- Two of these locate an 11 mm thick finger plate on a 10 mm thick beam in a hand orthosis, and help to keep the bonded joint from peeling.
- Both pieces have 6 mm through holes, 11 mm apart, square to the joint. The plate's hole has a 0.6 mm countersink on top.
- A foam pad covers the beam's underside; nothing may press into it.
- If the bond gave way, the two would share up to about 100 N along the joint and 280 N lifting the plate's rear end.
- They go in from above and are never taken out.
- Indoors, up to 35 °C.
- Yearly need: 100.

Permanent and lightly loaded, the peg can be a filament print: solid PLA, standing on its head, so that the shank grows round and without support.

The shank is 5.8 mm, which leaves 0.2 mm in the hole for glue. If the bond failed, 100 N over two shanks of 26.4 mm² would be 1.9 MPa in shear, and the lift about 6 MPa of tension in the rear peg, both low even between layers. The shank is 20.5 mm long: 11 through the plate and 9.5 into the beam, so it ends 0.5 mm short of the foam.

An 8.5 mm head stops on the plate. It is 7 mm high. A 0.6 mm fillet under it eases the corner where layers would part first, and fits in the countersink. Both ends are chamfered 0.4 mm; the lower chamfer helps the peg to find the second hole.

The part in build123d (millimetres):

```python
"""Peg."""

from build123d import *

EDGE = 0.4
PLATE_THICK = 11
PEG_HEAD = (8.5, 7)
PEG_HOLE = 6
PEG_PLAY = 0.2  # in its drilled holes, filled with glue
PEG_GRIP = 9.5  # into the beam
PEG_NECK_R = 0.6  # under the head, within the hole's countersink
STANDING = (Align.CENTER, Align.CENTER, Align.MIN)

with BuildPart() as peg:
    Cylinder(PEG_HEAD[0] / 2, PEG_HEAD[1], align=STANDING)
    Cylinder((PEG_HOLE - PEG_PLAY) / 2, PLATE_THICK + PEG_GRIP, align=(Align.CENTER, Align.CENTER, Align.MAX))
    fillet(peg.edges().filter_by_position(Axis.Z, -EDGE, EDGE).sort_by(SortBy.RADIUS)[0], PEG_NECK_R)
    ends = peg.faces().sort_by(Axis.Z)
    chamfer(ends[0].edges() + ends[-1].edges(), EDGE)

result = peg.part
```
